The operator of a paint dispensing machine types, rests forearms and wipes up solvent on this surface. It covers the front of the deck. From the deck's front face and middle, supporting ledges lie at one level: a front one to 20 mm back and 626 mm each side, a rear one at 206 to 218 mm, and two short ribs between them on the right. Moving tables pass over it from 165 mm back, their undersides 3.5 mm above the ledges. Screw covers begin at 256 mm. At 630 mm each side it meets a panel that is level with it at the back but slopes down 14 degrees from 165 mm to the front, leaving an open wedge. 120 a year.

Coated steel would suffer from the wiping with ketones, so this is 304 stainless, 1.5 mm thick and polished. On the ledges its top lies 2 mm under the passing tables; a thicker sheet would eat into that gap.

The sheet is 1260 mm wide and runs from 2 to 255 mm behind the front face, 1 mm short of the screw covers. Both sides are folded down by about 45 mm. At the front the side panels have dropped 41 mm, and the flange closes the wedge and ends 2 mm below the panel's underside, so there is metal to weld to along the whole slope.

There are no holes. Bonding it to the ledges leaves no screw heads to catch paint or a sleeve. The front edge stands 1.5 mm above the front ledge, just where bare forearms rest, and a square-cut corner could scratch them: its upper corner is rounded to 0.5 mm before the sheet is polished. Done on the flat blank, the rounding also runs down the front of both flanges, which the sloping panels leave bare. Two bends finish the shape, and it is polished after welding to the side panels.

The model, in CadQuery:

```python
"""Apron. x is from the deck's middle, y runs back from its front face, and z is the height above the floor."""

import math
import cadquery as cq

THIN, THICK = 1.5, 2  # sheet; the inside radius of a bend is one thickness
DECK_Z, WING_X, SLOPE_Y, SLOPE_ANGLE = 765, 630, 165, 14
SKIRT_Z = DECK_Z - THIN
APRON_Y = 255
EDGE_R = 0.5  # on the front edge, under bare forearms


def slope_z(y):
    """The height of a side panel's underside, y behind the front face, on its slope."""
    return SKIRT_Z - (SLOPE_Y - y) * math.tan(math.radians(SLOPE_ANGLE))


drop = slope_z(0) - 2
inside = (
    cq.Workplane("XY", origin=(0, THICK, drop))
    .box(2 * (WING_X - THIN), APRON_Y - THICK, SKIRT_Z - drop, centered=(True, False, False))
    .faces(">Z")
    .edges("|Y")
    .fillet(THIN)
)
apron = (
    cq.Workplane("XY", origin=(0, THICK, drop))
    .box(2 * WING_X, APRON_Y - THICK, DECK_Z - drop, centered=(True, False, False))
    .faces(">Z")
    .edges("|Y")
    .fillet(2 * THIN)
    .cut(inside)
)
apron = apron.faces(">Z").edges("<Y").fillet(EDGE_R)  # runs on round both bends and down the flanges

result = apron
```
